In a remote-handling tong a cable pulls one flat piece, which closes two jaws through cranks. Design that piece; 40 a year. x runs forward along the tong's axis; positions are for open jaws.

- It slides 22.1 mm toward −x, in a layer 5 mm high, guided by two fixed 5 mm pins on the axis at x = 122 and 136. These also end its stroke.
- Each crank rides on a 5 mm shoulder screw at x = 109, 12 mm to either side of the axis. The screws have M4 threads 4.5 mm long and must be held by this piece.
- The 1.2 mm cable comes along the axis from −x. The ball on its end lies at x = 116.2.
- A return spring, 9.6 mm outside and 7.8 inside, pushes on the piece at x = 113. Inside it lies a fixed 5 mm sleeve for the cable, which ends at x = 87.
- Two fixed bosses, 10 mm across, stand in the same layer at x = 120, 15 mm to either side of the axis.

The cable pulls up to 400 N. Hot cell, no lubrication.

A flat plate does all of this. It is 4.8 mm thick, which leaves 0.2 mm in the 5 mm layer and just holds the M4 threads. One slot, 5.06 mm wide, takes both guide pins; its centres are 36.1 mm apart, so with the pins at 14 mm its ends stop the stroke at 22.1 mm.

The crank screws sit in two ears beside the spring, which keeps the piece short. The spring lies in the 12.4 mm gap between them, and a 2.8 mm tongue enters its end. The cable passes through a 1.3 mm hole in the tongue to a 3.2 mm hole for the ball.

The necks of the ears are the weakest place, about 4.8 mm square. With roughly half of the cable's pull on each they bend at about 60 MPa in the plate's plane. The cranks, also 4.8 mm thick, lie on top and push 4.9 mm above the plate's middle: 200 N x 4.9 mm on a section modulus of 18.4 mm³ adds about 53 MPa. That makes some 110 MPa in all, against a yield strength of about 200 MPa. Stainless 303 takes that, mills well and needs no coating in the cell.

The model, in build123d:

```python
"""Tong slider."""

import math
from functools import cache
from build123d import *

DECK = -2.5
LINK_T = 4.8
GRIP_BALLS = {"master": 75.5, "slave": 116.2}  # x of the ball at the hand's end of each arm's own cable: the slave's lies in this piece, the master's in the handle
CRANK_PIVOT = (98, 38)
TONG_OPEN = 43
TONG_SHUT = -3
TONG_GUIDES = (122, 136)
TONG_PIN_Y = 12
SPRING_SEATS = (68, 113)
TONG_STROKE = 2 * (CRANK_PIVOT[1] - TONG_PIN_Y) * math.tan(math.radians(TONG_OPEN - TONG_SHUT) / 2)
X, Y, Z = Vector(1, 0, 0), Vector(0, 1, 0), Vector(0, 0, 1)
CUT = Mode.SUBTRACT
DOWN = (Align.CENTER, Align.CENTER, Align.MAX)


def polar(r, angle, about=(0, 0)):
    return about[0] + r * math.cos(math.radians(angle)), about[1] + r * math.sin(math.radians(angle))


def facing(point, way, x=None):
    """A place whose z points along way."""
    return Plane(origin=Vector(point), z_dir=Vector(way), x_dir=x).location


def on(axis, level, points):
    """Sketch points lifted to a level: (y, z) across x, (x, z) across y, (x, y) across z."""
    return [Vector({"x": (level, a, b), "y": (a, level, b), "z": (a, b, level)}[axis]) for a, b in points]


def outline(*corners):
    """A sketch through corners (u, v) or (u, v, radius)."""
    with BuildSketch() as sketch:
        Polygon(*[c[:2] for c in corners], align=None)
        for u, v, r in (c for c in corners if len(c) > 2):
            fillet(sketch.vertices().sort_by_distance((u, v, 0))[0], r)
    return sketch.sketch


def belt(*circles):
    """A sketch drawn counter-clockwise round circles (u, v, radius): a negative radius is a hollow, 0 a corner."""
    runs = []
    for a, b in zip(circles, circles[1:] + circles[:1]):
        out = math.degrees(math.atan2(b[1] - a[1], b[0] - a[0]) - math.acos((a[2] - b[2]) / math.dist(a[:2], b[:2])))
        runs.append((polar(a[2], out, a), polar(b[2], out, b), out))
    with BuildSketch() as sketch:
        with BuildLine():
            for c, before, after in zip(circles, runs[-1:] + runs, runs):
                if c[2]:
                    turn = (after[2] - before[2]) % 360 - 360 * (c[2] < 0)
                    ThreePointArc(before[1], polar(c[2], before[2] + turn / 2, c), after[0])
                Line(after[0], after[1])
        make_face()
    return sketch.sketch


def slab(sketch, axis, start, end, mode=Mode.ADD, taper=0):
    """Extrudes a sketch along an axis, between two levels."""
    plane = {"x": Plane.YZ.offset(start), "y": Plane.XZ.offset(-start), "z": Plane.XY.offset(start)}[axis]
    extrude(plane * sketch, amount=abs(end - start), dir={"x": X, "y": Y, "z": Z}[axis] * math.copysign(1, end - start), mode=mode, taper=taper)


def drilled(d, depth, way, mouths):
    with Locations(*[facing(m, -way) for m in mouths]):
        Cylinder(d / 2, depth, align=DOWN, mode=CUT)


LINK_LOW, LINK_HIGH = DECK + 0.1, DECK + 0.1 + LINK_T
TONG_PIN_X = CRANK_PIVOT[0] + TONG_STROKE / 2


def both_sides(*points):
    return [(x, s * y) for x, y in points for s in (-1, 1)]


def guide_slot(start, end):
    return belt((start, 0, 2.53), (end, 0, 2.53))


@cache
def make_tong_slider():  # the spring lies between its ears, on its tongue
    x, ear = SPRING_SEATS[1], TONG_PIN_Y + 5
    side = [(x - 3, 1.4, 0.5), (x, 1.4, 1.55), (x, 6.2, 1.55), (TONG_PIN_X - 5, 6.2, 2), (TONG_PIN_X - 5, ear, 3), (TONG_PIN_X + 5, ear, 3), (TONG_PIN_X + 5, 11, 3), (TONG_PIN_X + 9, 7, 3),
            (TONG_GUIDES[1] + TONG_STROKE + 7, 7, 3)]
    with BuildPart() as slider:
        slab(outline(*[(c[0], -c[1], *c[2:]) for c in side], *side[::-1]) - guide_slot(TONG_GUIDES[0], TONG_GUIDES[1] + TONG_STROKE), "z", LINK_LOW, LINK_HIGH)
        drilled(4, LINK_T, Z, on("z", LINK_LOW, both_sides((TONG_PIN_X, TONG_PIN_Y))))
        drilled(1.3, GRIP_BALLS["slave"] - x + 3, X, [(x - 3, 0, 0)])
        drilled(3.2, LINK_T, Z, [(GRIP_BALLS["slave"], 0, LINK_LOW)])
    return slider.part


result = make_tong_slider()
```
